Design the arm that turns a motorcycle's gearbox shaft. Datum is the arm's engine-side end, measured outwards along the shaft.

The shaft has 30 serrations, 12 mm over the tips and 11 mm at the roots. A groove 1 mm deep runs round it, centred 8 mm from the datum and meant for an M6 cross bolt. The linkage's ball joint is held by an M6 screw, 27 mm from the shaft's axis, on a seat 53 mm from the datum. It pushes and pulls with up to 520 N, so the shaft sees 14 N m.

There must be no play at the shaft, and a slack arm must not fall off. It sits low on the engine, in water and salt. One per kit, 400 kits a year.

The ball joint sits far outboard, so the arm is a 43 mm barrel, 22 mm across, with a 7 mm thick lever at its outer end and a 10 mm boss that reaches the seat.

To remove play, the barrel is slit 1.5 mm wide along its length, and an M6 bolt closes two jaws at the engine end. The bolt's axis is 8 mm from the shaft's, so its shank lies 1 mm deep in the groove and holds the arm on even when slack. One jaw has a 6.6 mm hole, the other is tapped.

Only the 16 mm inside the jaws is serrated. The rest is opened to 12.5 mm, which keeps the broach's cut short. The shaft's groove takes some 6 mm of that, so the teeth carry 14 N m / 5.75 mm = 2.4 kN on about 150 mm², or 16 MPa.

C45 steel suits the small teeth and the repeated clamping. The arm is milled, broached, slit and tapped, then nickel plated with masking.

CAD program (CadQuery, mm):

```python
"""Clamp arm. z = 0 is the lever's outer face and z points outwards along the shaft; the datum, the engine-side end, lies at z = -43."""

import math
import cadquery as cq


def polar(radius, angle):
    return radius * math.cos(math.radians(angle)), radius * math.sin(math.radians(angle))


CLEAR = {6: 6.6, 8: 8.5, 10: 10.5}  # clearance holes
CLAMP_L, BARREL_R, CLAMP_BORE, SLIT = 43, 11, 12.5, 1.5
LEVER_L, LEVER_T, LEVER_HUB_R, LEVER_TIP_R, LEVER_BOSS_D, LEVER_BOSS = 27, 7, 12, 7, 12, 10
JAW_L, JAW_OUT, JAW_R, PINCH_OUT = 16, 17, 2, 8  # the pinch bolt lies 1 mm deep in the gearbox shaft's groove, and keeps a slack arm on
SERRATIONS, SERRATION_D, SERRATION_MINOR = 30, 12, 11  # the gearbox shaft's 12 mm serration


def serration():
    return [polar((SERRATION_D, SERRATION_MINOR)[i % 2] / 2, i * 180 / SERRATIONS) for i in range(2 * SERRATIONS)]


def lever():
    """The lever, its sides tangent to the hub and the tip."""
    tangent = math.degrees(math.acos((LEVER_HUB_R - LEVER_TIP_R) / LEVER_L))
    hub_x, hub_y = polar(LEVER_HUB_R, tangent)
    tip_x, tip_y = polar(LEVER_TIP_R, tangent)
    return (
        cq.Workplane("XY")
        .moveTo(hub_x, -hub_y)
        .lineTo(LEVER_L + tip_x, -tip_y)
        .threePointArc((LEVER_L + LEVER_TIP_R, 0), (LEVER_L + tip_x, tip_y))
        .lineTo(hub_x, hub_y)
        .threePointArc((-LEVER_HUB_R, 0), (hub_x, -hub_y))
        .close()
        .extrude(-LEVER_T)
    )


def clamp_jaw():
    return (
        cq.Workplane("XY", origin=(0, 0, -CLAMP_L))
        .moveTo(0, -BARREL_R)
        .threePointArc((BARREL_R, 0), (0, BARREL_R))
        .lineTo(-JAW_OUT, BARREL_R)
        .lineTo(-JAW_OUT, -BARREL_R)
        .close()
        .extrude(JAW_L)
        .edges("|Z and <X")
        .fillet(JAW_R)
    )


barrel = cq.Workplane("XY").circle(BARREL_R).extrude(-CLAMP_L)
boss = cq.Workplane("XY", origin=(LEVER_L, 0, 0)).circle(LEVER_BOSS_D / 2).extrude(LEVER_BOSS)
boss_hole = cq.Workplane("XY", origin=(LEVER_L, 0, -CLAMP_L)).circle(3).extrude(2 * CLAMP_L)
bore = cq.Workplane("XY").circle(CLAMP_BORE / 2).extrude(JAW_L - CLAMP_L)
teeth = cq.Workplane("XY").polyline(serration()).close().extrude(-CLAMP_L)
slit = cq.Workplane("XY").center(-JAW_OUT / 2, 0).rect(JAW_OUT, SLIT).extrude(-CLAMP_L)

pinch = cq.Workplane("XZ", origin=(-PINCH_OUT, 0, JAW_L / 2 - CLAMP_L))
pinch_clearance = pinch.circle(CLEAR[6] / 2).extrude(-BARREL_R)
pinch_thread = pinch.circle(3).extrude(BARREL_R)

arm = (
    lever()
    .union(barrel)
    .union(clamp_jaw())
    .union(boss)
    .cut(boss_hole)
    .cut(bore)
    .cut(teeth)
    .cut(slit)
    .cut(pinch_clearance)
    .cut(pinch_thread)
)

result = arm
```
